Four posts hold the insulated stack of an oil-immersed switch off its steel frame, and the spring drive works in the space between.

- Frame: 4 mm plate with a 10.5 mm hole for each post, which is fixed there for good.
- Between frame and stack lie, one behind the other, a 5 mm crank, a spring 34 mm in diameter and a 5 mm arm. Each needs 0.5 mm of running room on either side, shared with its neighbour.
- Stack: it begins with a flat plate and continues on tubes of 18 mm outside diameter. An M10 glass-fibre bolt comes through from the far end and reaches up to 20 mm into the post.
- Two of the posts stop the arm, which the spring turns with up to 10.4 N m; it strikes them about 84 mm from its pivot. Over the arm's swing of 90 degrees the spring gives it about 12 J.
- One post is the pivot of a lever whose hub has an 18.2 mm bore.
- Clean mineral oil, no water.
- The same post serves a tap changer; 3,600 a year in all.

The drive fixes the length: 5 + 34 + 5 mm of moving parts and four gaps of 0.5 mm make 46 mm.

The diameter is 18 mm. It runs in the lever's 18.2 mm bore, and gives the stack's plate the same seat as the tubes behind it. Bright bar already has that size and a smooth surface, so the outside needs no machining over its length. The arm rests on a post with 10.4 N m / 0.084 m = 124 N, which is little for steel.

The blow as it arrives is not little: it brings the spring's 12 J, less what friction and oil take. An 18 mm bar of mild steel, held rigidly and struck 43 mm from the frame, yields at about 3.1 kN, and has then taken up only 0.1 J. Frame, stack and arm must give for the rest, and no sum here shows that they do so without a bent post or a cracked weld. Before the posts are made in series, a first switch must be worked in oil for its full number of operations, and its posts and welds checked. If they suffer, the arm needs a buffer.

One end is turned down to a 10 mm spigot, 4 mm long. It locates the post in the frame's hole, ends flush with the plate's other side and is plug-welded there. Mild steel welds readily.

The other end is tapped M10, 23 mm deep, in a hole drilled to 28. The bolt reaches in 20 mm at most, so it pulls the stack tight before it can touch bottom. All the work is on the bar's axis, which makes this a lathe part.

CAD program (CadQuery, mm):

```python
"""Switch post. Its spigot is plug-welded into the frame; the tie rod screws into its end."""

import cadquery as cq

FRAME_T = 4
POST_D = 18
POST_L = 46
ROD_IN_POST = 20

result = (
    cq.Workplane("XY")
    .circle(POST_D / 2)
    .extrude(POST_L)
    .faces(">Z")
    .workplane()
    .circle(10 / 2)
    .extrude(FRAME_T)
    .cut(cq.Workplane("XY").circle(10 / 2).extrude(ROD_IN_POST + 3))
    .cut(cq.Workplane("XY").circle(8.5 / 2).extrude(ROD_IN_POST + 8))
)
```
